In a power supply the bus capacitors stand on their boards in pairs, one can from each 360 V half of the bus, and a part between the two must insulate them and tie them together. The cans are 35 mm in diameter and 60 high, weigh 80 g each, and have their axes 39 apart, which leaves 4 between them; some may be up to 1 mm over size. Cooling air flows past the pair in a lane that starts level with the cans' sides, 17.5 from the line through their axes, and must stay free; silicone will bed the cans on the board, and at four per machine the need is 16,000 a year.

Two round cans with 4 mm between them call for a piece hollowed on both sides. I mould it in flame-retardant polycarbonate, which insulates and is tough enough for thin wings that must bend.

The waist is 3 thick and fills most of the gap. From it four wings, 1.8 thick at mid-height, curve round the cans. Their seats have a radius of 17, a little tighter than the can's 17.5, so the tips come within about 0.1 of a nominal can while the waist stays 0.5 clear. The silicone fills that room. Cans 1 mm over size push the wings open and just reach the waist.

Across the pair the saddle measures 28, so it stays 3.5 inside the cans' sides and out of the air lane. It is 55 high, nearly the full height of the cans. The mould parts at mid-height, and the walls thin toward both ends by 0.7° of draft.

CAD program (build123d, mm):

```python
"""Capacitor saddle. Stands between the cans of the two halves of the bus: it insulates them, and ties them together. The tips of its wings lie on them."""

from build123d import *

BUS_CAP_PITCH = 39
SADDLE_W, SADDLE_H, SADDLE_T, SADDLE_DRAFT = 28, 55, 1.8, 0.7  # between the cans of a pair
SADDLE_WAIST, SADDLE_SEAT = 3, 17  # its wings give to cans 1 over size, which then reach its waist


def above(pitch, at=(0, 0)):
    return [(at[0], at[1] - pitch / 2), (at[0], at[1] + pitch / 2)]


middle = Plane.XY.offset(SADDLE_H / 2)
with BuildPart() as saddle:
    with BuildSketch(middle) as section:
        with Locations(*above(SADDLE_WAIST + 2 * SADDLE_SEAT)):
            Circle(SADDLE_SEAT + SADDLE_T)
            Circle(SADDLE_SEAT, mode=Mode.SUBTRACT)
        Rectangle(SADDLE_W, BUS_CAP_PITCH, mode=Mode.INTERSECT)
        fillet(section.vertices().sort_by_distance((0, 0))[:2], SADDLE_T / 2)
    extrude(amount=SADDLE_H / 2, taper=SADDLE_DRAFT)
    mirror(about=middle)

result = saddle.part
```
